- A low arm behind a palletizing platform that carries the post of a sheet holder and swings it out of the way. 200 a year.
- Datum: the vertical M10 pivot bolt. It sits in a fork 51 mm high inside, whose back wall is 32 mm from the bolt and meets the two legs in bends of 4 mm inside radius. The boom swings about 180°.
- A castor with an M10 stem supports it from below, 823 mm from the pivot.
- The 60 mm square post stands on top, between two cheeks 60 mm apart that grip the boom too. Their M10 bolt crosses level, 25 mm above the underside; the post may stand 285, 465 or 645 mm out.
- Load: 330 N down through the post, and a 100 N sideways push 1.71 m above the boom's middle.
- The M10 bolts are drawn tight.

The push matters more than the weight: 100 x 1.71 = 171 N m twists the boom, so it should be a closed section. Rectangular S235 tube, 60 x 50 x 3 mm, fits both cheeks and fork and sees 171 000 / (2 x 57 x 47 x 3) = 11 MPa in shear. The 330 N, at the middle post position, bends it with 67 N m, or 7 MPa.

It is sawn to 903 mm, 50 of them beyond the castor. The pivot end is milled to a 30 mm radius about the bolt. Left square, its corners would sweep 42 mm and hit the fork's back wall at 32. Left sharp, the round end would still catch: 2 mm from that wall the fork's lower bend stands 0.5 mm above the leg, and the end's edge would run into it in mid-swing. The end's upper and lower edges are therefore chamfered by 2.5 mm. That puts them 27.5 mm from the bolt's middle, where the bend begins at 28, and the 0.5 mm between takes up the bolt's play in its hole.

Holes of 11 mm take the M10 bolts: vertical ones for pivot and castor, and three level ones 180 mm apart for the post. Both ends stay open, so that sleeves can be slid in to keep the bolts from crushing the walls.

The model, in build123d:

```python
"""Boom. x = 0 is the platform's middle and z = 0 the floor; the pivot bolt stands at x = -295, y = 0, and the boom's underside lies at z = 69."""

from functools import cache
from math import acos, sin, tan
from build123d import *

CLEAR = {3: 3.4, 4: 4.5, 5: 5.5, 6: 6.6, 8: 9, 10: 11, 12: 13.5}
HOLDER_AT = (-940, 1690, 1000)
TUBE_WALL = 3
POST = 60
BOOM_X, BOOM_Z, BOOM_PIVOT, CASTOR_X = (-1168, -265), (69, 119), -295, -1118
BOOM_HOLES, CHEEK_BOLTS = 180, (94, 146)
END_CHAMFER = 2.5  # keeps the round end clear of the fork's bends


def outline(*points):
    """A face from corners (x, y) or (x, y, radius)."""
    corners, runs = [Vector(p[0], p[1]) for p in points], []
    for k, (p, here) in enumerate(zip(points, corners)):
        if len(p) < 3 or not p[2]:
            runs.append((here, None, here))
            continue
        back, on = (corners[k - 1] - here).normalized(), (corners[(k + 1) % len(points)] - here).normalized()
        half = acos(back.dot(on)) / 2
        crown = here + (back + on).normalized() * p[2] * (1 / sin(half) - 1)
        runs.append((here + back * p[2] / tan(half), crown, here + on * p[2] / tan(half)))
    edges = []
    for (start, crown, end), (following, _, _) in zip(runs, runs[1:] + runs[:1]):
        if crown is not None:
            edges.append(Edge.make_three_point_arc(start, crown, end))
        if (following - end).length > 1e-6:
            edges.append(Edge.make_line(end, following))
    face = Face(Wire(edges))
    return face if face.normal_at().Z > 0 else -face


def rect(x0, x1, y0, y1, r=0):
    return outline((x0, y0, r), (x1, y0, r), (x1, y1, r), (x0, y1, r))


def disc(d, at=(0, 0)):
    return Face(Wire.make_circle(d / 2, Plane((*at, 0))))


ALONG = {"x": Plane.YZ, "y": Plane.XZ, "z": Plane.XY}


def pad(axis, start, end, *faces, mode=Mode.ADD):
    """Extrudes sketches along an axis. They are drawn in (y, z) for x, in (x, z) for y and in (x, y) for z."""
    way = Vector(*[float(axis == a) for a in "xyz"])
    extrude([Pos(way * start) * (ALONG[axis] * face) for face in faces], end - start, dir=way, mode=mode)


def pocket(axis, start, end, *faces):
    pad(axis, start, end, *faces, mode=Mode.SUBTRACT)


@cache
def make_boom():
    half, (z0, z1), t = POST / 2, BOOM_Z, TUBE_WALL
    with BuildPart() as end:
        pad("z", z0, z1, disc(POST, (BOOM_PIVOT, 0)))
        chamfer(end.edges().filter_by(GeomType.CIRCLE), END_CHAMFER)
    with BuildPart() as boom:
        pad("x", *BOOM_X, rect(-half, half, z0, z1, 2 * t) - rect(t - half, half - t, z0 + t, z1 - t, t))
        add(Solid.make_box(half + 1, POST + 2, z1 - z0, Plane((BOOM_PIVOT, -half - 1, z0))) - end.part, mode=Mode.SUBTRACT)  # round about its pivot
        pocket("y", -half, half, *[disc(CLEAR[10], (HOLDER_AT[0] + k * BOOM_HOLES, CHEEK_BOLTS[0])) for k in range(3)])
        pocket("z", z0, z1, disc(CLEAR[10], (BOOM_PIVOT, 0)), disc(CLEAR[10], (CASTOR_X, 0)))
    return boom.part


result = make_boom()
```
